- Front end support of a hand-turned air capacitor at 13.56 MHz. It holds the rotor's bearing and insulates the fixed vanes.
- Datum: rotor axis; x sideways, z up, mm.
- Bearing bush: 9.04 outside, 4.8 long, pressed in at the datum.
- Two M4 rods carry the fixed vanes at x ±26, z −26, with nuts and 9 mm washers on both faces.
- Rotor bar: M3 screw at z 37. It also clamps a leaf spring that presses on the rotor at the axis with up to an estimated 30 N.
- Earthed metal foot: 30 wide, top edge z −32.5, M3 screws at x ±9, z −38. Case floor at z −47.
- Rods reach 7.1 A × 298 ohms = 2.1 kV peak to earth.
- Beside one of the unit's two capacitors, another 7.94 mm shaft passes at x 42.5. Beside the other, the earthed case wall stands at x 37.5.
- Cover at z 55; room air inside.
- Two per unit, 600 a year.

With 2.1 kV on the rods and an earthed foot on the same plate, the frame must itself be the insulator. Glass-epoxy laminate does this and is stiff enough to hold a bearing. It is milled from 5 mm sheet.

- **Creepage:** the rods sit well outside the foot. From washer to foot there is 8.3 mm of surface.
- **Width:** 68 mm. That leaves 5.9 mm of laminate outside each 4.2 mm rod hole, 4.5 mm of air to the passing shaft and 3.5 mm to the case wall. From a rod's washer to that wall there is 7.0 mm, less than to the foot.
- **Upper part:** it tapers to 24 mm, since only the rotor bar fastens there. If the plate alone took the spring's moment, the section at the bar screw would see 30 × 37/(25.4 × 5²/6) = 10 MPa.
- **Bearing hole:** reamed to 9 mm, so the bush presses in with 0.04 mm of interference. The 5 mm thickness covers its whole length.
- **Lower edge:** at z −45, 2 mm above the floor, so the foot alone sets the height.
- **Corners:** 4 mm radius.

CAD program (FreeCAD, mm):

```python
"""Front frame, drawn flat about the rotor axis: y here is the brief's z, and the thickness runs along z from the vane side to the front."""

import FreeCAD as App
import Part
from FreeCAD import Vector

SHEET = 1.52
CLEAR_M3 = 3.4
SHAFT_Z = 48.5
ROD_AT = 26
FRAME_W = 68
FRAME_T = 5
FRAME_TOP, FRAME_FOOT, FRAME_RIDGE = 41.5, 45, 24
STATOR_SPACER = (9.525, 4.2)
BEARING_D = 9
BUS_Z = 37
FOOT_SCREW = (9, 9)
RODS = [(-ROD_AT, -ROD_AT), (ROD_AT, -ROD_AT)]
FRAME_FEET = [(s * FOOT_SCREW[0], SHEET + FOOT_SCREW[1] - SHAFT_Z) for s in (-1, 1)]
bore = BEARING_D

x, ridge = FRAME_W / 2, FRAME_RIDGE / 2
points = [(-x, -FRAME_FOOT), (x, -FRAME_FOOT), (x, 0), (ridge, FRAME_TOP), (-ridge, FRAME_TOP), (-x, 0)]
plate = Part.Face(Part.makePolygon([Vector(px, py, 0) for px, py in points + points[:1]]))
frame = plate.extrude(Vector(0, 0, FRAME_T))
corners = [e for e in frame.Edges if abs(e.CenterOfMass.z - FRAME_T / 2) < 1e-6]
frame = frame.makeFillet(4, corners)

holes = [Part.makeCylinder(bore / 2, FRAME_T + 2, Vector(0, 0, -1))]
for px, py in RODS:
    holes.append(Part.makeCylinder(STATOR_SPACER[1] / 2, FRAME_T + 2, Vector(px, py, -1)))
for px, py in [(0, BUS_Z)] + FRAME_FEET:
    holes.append(Part.makeCylinder(CLEAR_M3 / 2, FRAME_T + 2, Vector(px, py, -1)))
frame = frame.cut(holes)

result = frame
Part.show(result)
```
